Five a year: an upright case at the rear of an outdoor robot that shelters two units and carries a laser scanner. Datum: on the deck, midway between its two M6 fixing screws, which stand at x = ±52 mm. The front wall's outside is 15 mm forward of them.

- A network switch, 90 mm high, 56 wide, 22 deep, sits on the front wall, centred at x = 0, 80 mm up, with two M4 screws 60 mm apart, one above the other. It must stay dry, but be reachable from the rear.
- Its cable enters through the front wall at x = 0, 20 mm up, by a grommet for a 16 mm hole in a 4 mm wall.
- A satellite receiver, 34 wide, 52 high, 38 deep, sits with its middle at x = 21, 244 mm up. Seen from the rear, its corners are rounded by 3 mm. The two upper screws of the scanner's bracket run on through the wall and hold it. It needs only a roof.
- The scanner's bracket bolts to the front wall with M4 screws at x = 12 and 30, 190 and 228 mm up. With the scanner it weighs 0.55 kg, about 300 mm up. Reckon with 3 g.

Keep the case under 285 mm high and within 30 mm behind the screws.

Only the switch needs a dry room, so the case has two. The upper one is open to the rear and roofs the receiver. The lower one has a 78 x 106 mm mouth for a gasketed cover. Its corners are bevelled by 12 mm, which leaves solid plastic for the cover's four screws. Water that still gets in leaves through a 5 mm hole in the front wall at floor level. Behind a 2 mm hole surface tension can hold about 15 mm of water, enough to reach the cable's grommet; behind this one, about 6 mm. The switch's two screws come in through the same wall, in 4.5 mm holes that would leak, so each has a bonded sealing washer under its head. They are M4 x 10: past 4 mm of wall and 1 mm of washer, 5 mm is left for the switch's thread.

It is 86 mm wide, 43 deep and 276 high, with 4 mm walls to suit the grommet. I print it in ASA, which stands sun and rain, lying on its front wall so that both rooms open upwards. Only below its mouth does the lower room run on for 27 mm under a ceiling, 78 mm wide; that needs support, which comes out through the mouth. At five a year a mould would not pay.

The foot is 12 mm thick and reaches out past both sides for the screws. At 3 g the scanner pulls with 16 N at 300 mm, or 4.9 N m. The case and its two units, about 0.53 kg some 125 mm up, add 2 N m. Rocking on the foot's edge, 15 mm from the screws, that is about 230 N for each. Four small posts and some ribs stand in the upper room.

The part in CadQuery (millimetres):

```python
"""Rear enclosure. An upright case. Its upper half is open to the rear; the cover shuts the lower half, which drains to the front.

The brief's datum lies at (10, -170, 242) here; +y is forward and +z is up."""

import math
import cadquery as cq

RAIL_Z = (208, 238)
CROSS_Y = (-170, -33, 175, 240)
DECK_T = 4
DECK_Z = RAIL_Z[1] + DECK_T
LEDGE_T = 12
GROMMET_D = 16
TOWER_X = (-33, 53)
TOWER_Y = (-198, -155)
TOWER_TOP = 518
TOWER_WALL = 4
TOWER_SILL = 384
TOWER_SCREWS = [(TOWER_X[0] - 9, CROSS_Y[0]), (TOWER_X[1] + 9, CROSS_Y[0])]
COVER_Z = (270, TOWER_SILL)
COVER_EDGE = 5.5
COVER_CORNER = 12
COVER_SCREWS = [(x, z) for x in (TOWER_X[0] + COVER_EDGE, TOWER_X[1] - COVER_EDGE) for z in (COVER_Z[0] + COVER_EDGE, COVER_Z[1] - COVER_EDGE)]
SWITCH_HOLE = (10, 262)
TOWER_WEEP_X = 40
NETWORK_SWITCH = {"at": (10, 322), "pitch": 60, "turn": 90}  # on the wall behind the cover; sealing washers under its screws' heads
RECEIVER_X = (14, 48)
RECEIVER_SCREWS, BRACKET_SCREWS = [(22, 470), (40, 470)], [(22, 432), (40, 432)]
CLEAR = {2.5: 2.9, 3: 3.4, 4: 4.5, 5: 5.5, 6: 6.6, 8: 9}
TAPPING_PILOT = 2.3
WEEP_D = 5  # surface tension would hold water behind a smaller hole


def middle(pair):
    return (pair[0] + pair[1]) / 2


def span(pair):
    return pair[1] - pair[0]


def across(size, at=0):
    return at - size / 2, at + size / 2


def inset(pair, by):
    return pair[0] + by, pair[1] - by


def circle_of(count, pcd, first=0):
    turns = [math.radians(first + 360 * k / count) for k in range(count)]
    return [(pcd / 2 * math.cos(t), pcd / 2 * math.sin(t)) for t in turns]


def screws_of(unit):
    return [(unit["at"][0] + x, unit["at"][1] + y) for x, y in circle_of(2, unit["pitch"], unit["turn"])]


def block(x, y, z, plane="XY"):
    return (
        cq.Workplane(plane)
        .workplane(offset=z[0])
        .center(middle(x), middle(y))
        .rect(span(x), span(y))
        .extrude(span(z))
    )


def rounds(d, z, at, plane="XY"):
    return cq.Workplane(plane).workplane(offset=z[0]).pushPoints(at).circle(d / 2).extrude(span(z))


def cover_mouth():
    """The corners of the opening behind the cover; its bevels leave room for the screws."""
    (left, right), (low, high) = (inset(side, TOWER_WALL) for side in (TOWER_X, COVER_Z))
    c = COVER_CORNER
    return [(left + c, low), (right - c, low), (right, low + c), (right, high - c), (right - c, high), (left + c, high), (left, high - c), (left, low + c)]


z, floor, upper_room = (DECK_Z, TOWER_TOP), DECK_Z + TOWER_WALL + 1, (TOWER_SILL, TOWER_TOP - TOWER_WALL)
lying, inside = "XZ", inset(TOWER_X, TOWER_WALL)  # its normal is -y
wall, back, rim = -TOWER_Y[1], TOWER_WALL - TOWER_Y[1], -TOWER_Y[0]
posts = [(x, z) for x in inside for z in (upper_room[0] + 2, upper_room[1])]

ledge = block((TOWER_SCREWS[0][0] - 9, TOWER_SCREWS[1][0] + 9), (CROSS_Y[0] - 15, TOWER_Y[1]), (DECK_Z, DECK_Z + LEDGE_T))
mouth = cq.Workplane(lying).workplane(offset=back).polyline(cover_mouth()).close().extrude(rim - back)

part = (
    block(TOWER_X, z, (wall, rim), lying).edges("|Y").fillet(6)
    .union(ledge)
    .cut(block(inside, upper_room, (back, rim), lying).edges("|Y").fillet(2))
    .cut(mouth)
    .cut(block(inside, (floor, middle(COVER_Z)), (back, rim - 14), lying).edges("|Y").fillet(2))
    .union(rounds(6, (back, rim), posts, lying))
    .cut(rounds(TAPPING_PILOT, (rim - 10, rim), posts + COVER_SCREWS, lying))
)
for rib in inset(upper_room, 22):
    part = part.union(block((inside[0], inside[0] + 2), across(2, rib), (back, rim - 4), lying))
part = part.union(block((inside[0], RECEIVER_X[0] - 2), across(2, upper_room[1] - 22), (back, back + 2), lying))
part = part.cut(rounds(CLEAR[6], (DECK_Z, DECK_Z + LEDGE_T), TOWER_SCREWS))
for d, places in ((CLEAR[4], RECEIVER_SCREWS + BRACKET_SCREWS + screws_of(NETWORK_SWITCH)), (GROMMET_D, [SWITCH_HOLE]),
                  (WEEP_D, [(TOWER_WEEP_X, floor + WEEP_D / 4)])):
    part = part.cut(rounds(d, (wall, back), places, lying))

result = part
```
